Inside a round window ring on a robot's mast, eight small boards must look out through eight panes, 45° apart: four cameras and four lamps by turns. Design what holds them. Datum: the ring's axis and its floor.

- Boards: 28 mm square, 14 g at most, with two 2.7 mm holes in opposite corners, 10.5 each way from the middle. Their centres are 63 above the floor. A camera reaches 19 forward from its board's back; the panes' inner faces are 64.5 from the axis. The ring is 124 across inside, and comes down over the boards last. Plugs on the backs need 4 mm and a 3 mm lead each.
- Floor: four M3 threads on a 96 circle, midway between panes. The wall round the floor is 110 across inside. Four M6 screw heads, 6 high, stand on the floor within a 66 circle, each in line with a pane.
- Above: a flat face at 78. From its middle a flange 64 across hangs down to 72.
- Leads rise through the middle, with a coil about 40 wide.

Dry, but hot in the sun. 100 a year.

Eight faces with small posts on each would take many set-ups to mill. At 100 a year I print the carrier in one piece, in ASA, which keeps its shape in a sun-warmed housing.

It is an eight-sided tube, 76 mm across flats with 3 mm walls. Each face is 31 mm wide, enough for a 28 mm board. Inside, 70 mm stays free for the coil, the 64 mm flange and the screw heads on the floor. The tube ends 77 mm above the floor, 1 mm short of the face above.

Each face has two posts, in opposite corners, that hold the board's back 42 mm from the axis. That leaves 4 mm for the plug behind, and 3.5 mm between a camera and its pane. As the ring comes down, it passes the cameras with 1 mm to spare. The posts have 1.9 mm holes for 2.2 mm tapping screws. An 11 mm hole behind each board lets its lead through.

A 3 mm foot flange, 108 mm across, drops inside the 110 mm wall. Its four 3.4 mm holes lie at the tube's corners, clear of the boards.

The model, in build123d:

```python
"""Camera carrier. The ring's axis is z, which counts from the ground: the ring's floor is at 1374."""

import math
from build123d import *

RING_FLOOR = 1374
WINDOWS = 8
WINDOW_Z = 1437
CARRIER_R, CARRIER_PCD, MODULE_W, MODULE_BOLT = 42, 96, 28, 10.5
PITCH = {2: 0.4, 3: 0.5, 4: 0.7, 5: 0.8, 6: 1, 8: 1.25, 10: 1.5, 12: 1.75}
CLEAR = {2: 2.4, 3: 3.4, 4: 4.5, 5: 5.5, 6: 6.6, 8: 9, 10: 10.5}
X, Y, Z = Vector(1, 0, 0), Vector(0, 1, 0), Vector(0, 0, 1)
SIDES = (-1, 1)
CUT = Mode.SUBTRACT
UP = (Align.CENTER, Align.CENTER, Align.MIN)


def tan(angle):
    return math.tan(math.radians(angle))


def at(point, axis=Z, x=None):
    """A place with its z along the axis."""
    return Plane(point, x_dir=x or (Y if abs(Vector(axis).X) > 0.9 else X), z_dir=axis).location


def circle(pcd, count, start=0):
    return [(pcd / 2 * math.cos(a), pcd / 2 * math.sin(a)) for a in (math.radians(start + 360 * k / count) for k in range(count))]


def outline(points, inset=0):
    """A polygon from (x, y) or (x, y, corner radius)."""
    face = Face(Wire.make_polygon([p[:2] for p in points]))
    for x, y, *radius in points:
        if radius and radius[0]:
            face = face.fillet_2d(radius[0], [face.vertices().sort_by_distance((x, y, 0))[0]])
    if inset:
        face = Face(face.outer_wire().offset_2d(-inset, Kind.INTERSECTION))
    return face if face.normal_at().Z > 0 else -face


def drill(places, d, depth, tap=False, sink=0):
    """Holes down from each place. tap: a blind thread, drilled deeper and to a point; sink: the countersink's diameter."""
    r = d / 2
    side = [(sink / 2, 0.2), (sink / 2, 0), (r, r - sink / 2)] if sink else [(r, 0.2)]
    side.append((r, -depth))
    if tap:
        core, deep = r - PITCH[d] / 2, depth + 2.5 * PITCH[d]
        side += [(core, -depth), (core, -deep), (0, -deep - core / tan(59))]
    else:
        side.append((0, -depth))
    bit = Solid.revolve(Plane.XZ * outline([(0, 0.2), *side]), 360, Axis.Z)
    with Locations(*places):
        add(bit, mode=CUT)


def lifted(places, height):
    return [p * Pos(0, 0, height) for p in places]


RING_WAYS = [Rot(0, 0, 360 * k / WINDOWS) * at((0, 0, WINDOW_Z), -Y) for k in range(WINDOWS)]
MODULE_BOLTS = [(s * MODULE_BOLT, s * MODULE_BOLT) for s in SIDES]
CARRIER_BOLTS = circle(CARRIER_PCD, 4, 67.5)

wall = CARRIER_R - 4
with BuildPart() as carrier:
    with BuildSketch(Plane.XY.offset(RING_FLOOR)):
        RegularPolygon(wall, WINDOWS, major_radius=False, rotation=180 / WINDOWS)
    extrude(amount=WINDOW_Z + MODULE_W / 2 - RING_FLOOR)
    with Locations((0, 0, RING_FLOOR)):
        Cylinder(CARRIER_PCD / 2 + 6, 3, align=UP)
    with BuildSketch(Plane.XY.offset(RING_FLOOR)):
        RegularPolygon(wall - 3, WINDOWS, major_radius=False, rotation=180 / WINDOWS)
    extrude(amount=100, mode=CUT)
    bosses = [w * Pos(*p, CARRIER_R) for w in RING_WAYS for p in MODULE_BOLTS]
    with Locations(*lifted(bosses, -2.5)):
        Cylinder(3, 5)
    drill(bosses, 1.9, 8)
    drill([w * Pos(0, -5, wall) for w in RING_WAYS], 11, 4)
    drill([(*p, RING_FLOOR + 3) for p in CARRIER_BOLTS], CLEAR[3], 4)

result = carrier.part
```
